This is a straight structural piece for a children's building kit. It has seven places in a row, 8.0 mm apart, and any of them may take a pin from either side.

- Pins: 4.8 mm stem for a 4.9 mm hole. Four ribs along the stem measure 4.95 mm across and press in the hole. The collar is 5.8 mm across and must sink 0.8 mm into either face. The pin's lip, 5.3 mm across, springs out between 7.1 and 7.9 mm from the plane where two pieces meet, and must not stand proud.
- Neighbours lie in adjoining 8 mm cells on all sides and must not rub.
- Hardest duty: upright beside a track. Pins sit in places 1, 2, 4 and 5, counted from the bottom. A 4.8 mm cross axle turns in place 6 at 121 rpm and presses sideways with up to 12 N.
- Built and taken apart by hand many times, indoors.
- 700,000 a year in black, and 100,000 more in red.

The section is 7.4 x 7.8 mm, just under the 8 mm cell, so neighbours pass without rubbing. Both ends are round about their last holes, which gives a length of 55.4 mm and lets the beam swing beside others.

I mould it in ABS, which keeps its size and takes colour well. A solid bar would sink between the holes, so pockets 3.2 mm deep come in from both faces. They leave a 1.4 mm web in the middle, 1.1 mm side walls and a 1.1 mm ring round each hole, which thins to 0.6 mm beside the counterbores, over their depth of 0.8 mm.

The outside and the pockets are drafted 0.7° from the middle plane, so a plain two-plate mould makes it and the beam has no wrong side. Each hole keeps a straight land of 5.4 mm, which grips a pin and also carries the turning axle: on one 1.8 mm tip, 12 / (1.8 × 5.4) is about 1.2 MPa. The 5.9 mm counterbores swallow the collars, and on the far face they catch the pins' lips.

The model, in CadQuery:

```python
"""Beam 7, lying along x: place 1, the bottom one when it stands upright, is at the origin, and the holes run along z."""

import math
import cadquery as cq

GRID = 8.0
BEAM_W = 7.4
BEAM_T = 7.8
HOLE_D, SEAT_D, SEAT_H = 4.9, 5.9, 0.8  # pin hole and its counterbore; one of 6.2, common on such beams, would leave a thinner wall
LAND, FLARE = 5.4, 0.04  # the straight middle of a hole, which grips, and how much its ends widen for draft
END_PLAY = 0.1  # what a piece falls short of its grid cell
DRAFT = 0.7
POCKET_W, POCKET_H, POCKET_RING = 5.2, 3.2, 7.1  # coring between the holes of a beam


def pin_hole():
    """Along z through one grid cell, counterbored at both ends."""
    r, seat, end = HOLE_D / 2, BEAM_T / 2 - SEAT_H, GRID / 2 + END_PLAY
    half = [(r, LAND / 2), (r + FLARE / 2, seat), (SEAT_D / 2, seat), (SEAT_D / 2 + FLARE, end), (0, end)]
    profile = [(x, -z) for x, z in half[::-1]] + half
    return cq.Workplane("XZ").polyline(profile).close().revolve(360, (0, 0, 0), (0, 1, 0))


def coring():
    """The waisted pocket between neighbouring holes, sunk from the top of the beam."""
    waist = GRID / 2 - POCKET_RING / 2
    x, y = GRID / 2 - math.sqrt((POCKET_RING / 2) ** 2 - (POCKET_W / 2) ** 2), POCKET_W / 2
    return (
        cq.Workplane("XY", origin=(0, 0, BEAM_T / 2))
        .moveTo(-x, y)
        .lineTo(x, y)
        .threePointArc((waist, 0), (x, -y))
        .lineTo(-x, -y)
        .threePointArc((-waist, 0), (-x, y))
        .close()
        .extrude(-POCKET_H, taper=DRAFT)
    )


def beam(count):
    """A beam of one row of holes along z, drafted from its middle plane."""
    length = (count - 1) * GRID
    spots = [(k * GRID, 0) for k in range(count)]
    between = [((k + 0.5) * GRID, 0) for k in range(count - 1)]
    hole, pocket = pin_hole().val(), coring().val()
    holes = cq.Workplane("XY").pushPoints(spots).eachpoint(lambda loc: hole.moved(loc))
    pockets = cq.Workplane("XY").pushPoints(between).eachpoint(lambda loc: pocket.moved(loc))
    return (
        cq.Workplane("XY")
        .center(length / 2, 0)
        .slot2D(length + BEAM_W, BEAM_W)
        .extrude(BEAM_T / 2, taper=DRAFT)
        .cut(pockets)
        .mirror("XY", union=True)
        .cut(holes)
    )


result = beam(7)
```
